The barrel of a valve's air cylinder guides an 80 mm piston at up to 7 bar and 80 °C; 300 are needed a year. From the top of the plate it stands on, which has M6 threads at 37 mm either way from the axis, it takes a lower cover 81.9 mm across and 10 mm tall, and an upper cap with a 79.9 mm body that reaches down to 59 mm and an 81.9 mm rim 1 mm thick, whose top lies at 65 mm under a DIN 472 82 × 2.5 circlip that holds 3.52 kN; the piston works between 14 and 57 mm, and air must enter just outside both limits. Two R1/8 taper fittings go on one side, users clip 4 mm round sensors to the others, and the depth is limited to 110 mm.

Sensor grooves, a boss for the fittings and the outline all run the full length, so one extruded section gives them and each barrel is sawn 73 mm long and bored. A 4 mm sensor would drop out of a groove whose mouth is 4 mm wide too, so the mouths are 3 mm, which leaves a lip of 0.5 mm over each side of the sensor. The round behind is 4.4 mm, and the sensor slides in from the top.

The section is 92 mm square, which leaves at most 6 mm at the middle of each side. That is too thin for a 9 mm deep thread, so one side has a boss standing 9 mm out. At the 82 mm end bores, about 4.4 mm is left behind a sensor groove, and 4.3 mm behind the fine line down the middle of a side: 0.7 × 41/4.3 = 6.7 MPa.

Short 30° cones lead from the wider ends into the 80 mm bore, so the O-rings are not cut going in. Air passes from the ports through 2.5 mm holes at 11.5 and 58 mm, which stay open with the piston at either stop. The circlip's groove lies 5.3 mm from the end. Four M6 screws run through the corners, with their heads sunk 4 mm.

The model, in CadQuery:

```python
"""Barrel."""

from math import radians, tan
import cadquery as cq

BARREL_W = 92
BARREL_R = 8
BARREL_H = 73
BOSS_X = 55
BOSS_FACE = 33
BOSS_ROOT = 50
SENSOR_OFF = 21.5
SENSOR_MOUTH = 3  # narrower than the 4 mm sensor, which slides in from the top
TIES = [(x, y) for x in (-37, 37) for y in (-37, 37)]
TIE_SUNK = 4
AIR_Z = (13, 61)
AIR_THREAD = 9.728
AIR_DEPTH = 9
AIR_DRILL = (8.8, 10.5)
ORIFICE, ORIFICE_Z = 2.5, (11.5, 58)
CYLINDER_D = 80
END_D = 82
END_SEAT = 10
END_LEAD = 0.7
ENTRY_D, ENTRY_Z, ENTRY_A = 81.2, 13, 30  # the O-rings pass orifice and circlip groove unsqueezed, then enter by a cone
CIRCLIP_D = 85.5
CIRCLIP_GROOVE = 2.7
CIRCLIP_MARGIN = 5.3
END_CAP_RIM = 1
CIRCLIP_UP = BARREL_H - CIRCLIP_MARGIN - CIRCLIP_GROOVE


def cylinder_outline():
    boss = (
        cq.Workplane("XY")
        .polyline([(BARREL_W / 2, -BOSS_ROOT / 2), (BOSS_X, -BOSS_FACE / 2),
                   (BOSS_X, BOSS_FACE / 2), (BARREL_W / 2, BOSS_ROOT / 2)])
        .close()
        .extrude(BARREL_H)
    )
    root = cq.selectors.BoxSelector(
        (BARREL_W / 2 - 1, -BOSS_ROOT / 2 - 1, 0), (BARREL_W / 2 + 1, BOSS_ROOT / 2 + 1, BARREL_H))
    return (
        cq.Workplane("XY")
        .rect(BARREL_W, BARREL_W)
        .extrude(BARREL_H)
        .edges("|Z").fillet(BARREL_R)
        .union(boss)
        .edges("|Z").edges(root).fillet(5.5)
        .edges("|Z").edges(">X").fillet(2)
    )


def side_grooves():
    x = BARREL_W / 2
    mouths = (
        cq.Workplane("XY")
        .pushPoints([(x - 1.5, -SENSOR_OFF), (x - 1.5, SENSOR_OFF)])
        .rect(4, SENSOR_MOUTH)
        .extrude(BARREL_H)
    )
    lines = cq.Workplane("XY").pushPoints([(x, -8), (x, 0), (x, 8)]).circle(0.7).extrude(BARREL_H)
    return (
        cq.Workplane("XY")
        .pushPoints([(x - 3.5, -SENSOR_OFF), (x - 3.5, SENSOR_OFF)])  # sensor grooves
        .circle(2.2)
        .extrude(BARREL_H)
        .union(mouths)
        .union(lines)
    )


cone, cap_seat = (ENTRY_D - CYLINDER_D) / 2 / tan(radians(ENTRY_A)), CIRCLIP_UP - END_CAP_RIM
bore_profile = [
    (0, 0), (END_D + 2 * END_LEAD, 0), (END_D, END_LEAD), (END_D, END_SEAT),
    (ENTRY_D, END_SEAT), (ENTRY_D, ENTRY_Z), (CYLINDER_D, ENTRY_Z + cone),
    (CYLINDER_D, cap_seat - cone), (ENTRY_D, cap_seat), (END_D, cap_seat),
    (END_D, CIRCLIP_UP), (CIRCLIP_D, CIRCLIP_UP),
    (CIRCLIP_D, CIRCLIP_UP + CIRCLIP_GROOVE), (END_D, CIRCLIP_UP + CIRCLIP_GROOVE),
    (END_D, BARREL_H - END_LEAD), (END_D + 2 * END_LEAD, BARREL_H), (0, BARREL_H),
]
bore = (
    cq.Workplane("XZ")
    .polyline([(d / 2, z) for d, z in bore_profile])
    .close()
    .revolve(360, (0, 0, 0), (0, 1, 0))
)

barrel = cylinder_outline().cut(bore)
grooves = side_grooves()
for angle in (90, 180, 270):
    barrel = barrel.cut(grooves.rotate((0, 0, 0), (0, 0, 1), angle))

barrel = (
    barrel.faces(">Z")
    .workplane(origin=(0, 0, BARREL_H))
    .pushPoints(TIES)
    .cboreHole(6.6, 11, TIE_SUNK)
)

for d, depth, heights in ((AIR_THREAD, AIR_DEPTH, AIR_Z), (*AIR_DRILL, AIR_Z), (ORIFICE, BOSS_X, ORIFICE_Z)):
    barrel = barrel.cut(
        cq.Workplane("YZ", origin=(BOSS_X, 0, 0))
        .pushPoints([(0, z) for z in heights])
        .circle(d / 2)
        .extrude(-depth)
    )

result = barrel
```
